If the supply fails, a hand lever charges the closing spring of a circuit breaker. The lever swings on the cam shaft and drives a ratchet through a pawl. This sleeve carries it. Distances are along the shaft, from the face of the shaft's bearing.

- Shaft: hexagon, 27 mm across flats and 31.2 mm across corners.
- Bearing: its inner ring turns with the shaft and measures 33.6 mm outside. The sleeve may touch only this ring, as the part round it stands still.
- Ratchet: its near face is at 35 mm, and the sleeve must keep it there.
- Lever: steel, 20 mm thick, with an eye of 38 mm bore. It must stay beside the ratchet, with at most 0.5 mm of side play, or its pawl drifts off the teeth.
- Load: 95 N m at the shaft, with the hand 430 mm out and the pawl 57 mm out. The pawl lies beside the lever, its middle 15 mm from the lever's middle along the shaft.
- Motion: strokes of 70° by hand. At each of 10,000 closings the shaft also spins 240° while the lever should stay at rest.
- Nobody greases it in service, at -30 to +40 °C.
- Quantity: 300 a year.

Two jobs meet here: a spacer for the ratchet and a plain bearing for the lever. Brass does both, as it runs against the steel eye without seizing when grease is scarce. The sleeve is turned from hollow bar, which saves drilling out most of the middle.

It is 35 mm long, the distance from bearing to ratchet. The 31.5 mm bore slides over the hexagon's corners with 0.3 mm of play. Outside it measures 37.92 mm, so the lever turns with 0.08 mm of play on a wall 3.2 mm thick.

At full width, the end at the bearing would reach 2.2 mm past the inner ring all round, and could rub on the part that stands still. So the first 1 mm at that end is turned down to 33 mm diameter. That is 0.3 mm inside the ring's edge all round, and the play on the hexagon shifts it by only 0.15 mm.

A collar of 46 mm diameter stops the lever from wandering toward the bearing. It ends at 14.6 mm, which leaves the 20 mm lever 0.4 mm of side play up to the ratchet.

The pawl pushes with 95/0.057 = 1.67 kN and the hand with 95/0.43 = 0.22 kN. Added together they press on the sleeve with 1,890/(38 x 20) = 2.5 MPa on average. The pawl also tilts the lever, with 1,670 x 15 = 25,000 N mm, which adds 6 x 25,000/(38 x 20²) = 9.9 MPa at the ends of the eye. The 12.4 MPa there is still bearable for brass at hand speed, over the few strokes that charge the spring.

The part in CadQuery (millimetres):

```python
"""Lever sleeve. Spaces the ratchet from the bearing, and carries the hand lever."""

import cadquery as cq

FRAME_X = (28, 242)
BEARING_W = 15
HEX_X = FRAME_X[0] + BEARING_W
SPACER_D = 38
SPACER_BORE = 31.5
SLEEVE_D = 46
END_D, END_L = 33, 1  # touches only the bearing's inner ring
RATCHET_X = 78
HAND_T = 20

length = RATCHET_X - HEX_X
collar = (
    cq.Workplane("XY", origin=(0, 0, length - HAND_T - 6))
    .circle(SLEEVE_D / 2)
    .extrude(6 - 0.4)
)
end_step = cq.Workplane("XY").circle(SPACER_D / 2).circle(END_D / 2).extrude(END_L)
sleeve = (
    cq.Workplane("XY")
    .circle((SPACER_D - 0.08) / 2)
    .extrude(length)
    .union(collar)
    .cut(end_step)
    .faces(">Z")
    .workplane()
    .hole(SPACER_BORE)
)

result = sleeve
```
